Four leads leave the open root of one drone arm and must be held there, so that folding the arm never tugs at their plugs. The arm is an eight-sided tube, 35.6 mm across flats inside. From its axis, with y sideways and z up, two 4 mm supply leads lie at y = ±6, a 2 mm signal lead on the axis, and a 2 mm antenna lead at (12, 6). All the leads already carry plugs larger than themselves when this part is fitted. The root opens into the drone's electronics bay, so this part should also keep most dirt and spray in the tube from getting in there, and come out by hand. One per aircraft, 200 a year.

Since the plugs are already on, nothing can be threaded through a closed hole. I make the part a rubber disc with a slit of 0.4 mm from each hole outward to the rim. It is opened, closed round the leads outside the tube, and pushed in.

The disc is 36.4 mm across flats, 0.4 mm larger than the bore on every side, so the tube squeezes the slits shut and holds the disc by friction. The holes are nine tenths of each lead: 3.6 mm for the supply pair and 1.8 for the thin ones. At 5 mm thick it grips a useful length and does not tip in the bore. At least 3 mm of rubber stays between neighbouring holes. EPDM stands up to weather and water, and a water jet cuts outline, holes and slits from 5 mm sheet. A steel-rule die could neither take out a strip 0.4 mm wide nor punch clean 1.8 mm holes through that thickness.

The model, in CadQuery:

```python
"""Antenna grip."""

from math import atan2, degrees
import cadquery as cq

INNER_AF = 38
INNER_WALL = 1.2
INNER_CORNER = 4
ARM_LEAD = 4
THIN_LEAD = 2
GRIP_T = 5
GRIP_SLIT = 0.4
GRIP_SQUEEZE = 0.4
GRIP_BITE = 0.9
FEED_LANE = 6
COAX_LANE = (12, 6)


def octagon(across, corner, thickness):
    return (
        cq.Workplane("XY")
        .polygon(8, across, circumscribed=True)
        .extrude(thickness)
        .edges("|Z")
        .fillet(corner)
    )


def grip(outline, leads):
    """A rubber disc with a hole for each lead (y, z, diameter) and a slit from there to its rim. It is closed round the laid leads and pushed into the tube."""
    for y, z, d in leads:
        slit = cq.Workplane("XY").box(INNER_AF, GRIP_SLIT, GRIP_T, centered=(False, True, False))
        opening = (
            cq.Workplane("XY")
            .circle(GRIP_BITE * d / 2)
            .extrude(GRIP_T)
            .union(slit)
            .rotate((0, 0, 0), (0, 0, 1), degrees(atan2(y, -z)) if y or z else 0)
            .translate((-z, y, 0))
        )
        outline = outline.cut(opening)
    return outline


ROOT_LEADS = [(FEED_LANE, 0, ARM_LEAD), (-FEED_LANE, 0, ARM_LEAD), (0, 0, THIN_LEAD)]


def make_antenna_grip():
    """The root grip of the arm that carries the RTK antenna, with a hole for its lead. It is drawn flat: x points down, y sideways and z outward along the arm."""
    outline = octagon(INNER_AF - 2 * (INNER_WALL - GRIP_SQUEEZE), INNER_CORNER, GRIP_T)
    return grip(outline, [*ROOT_LEADS, (*COAX_LANE, THIN_LEAD)])


result = make_antenna_grip()
```
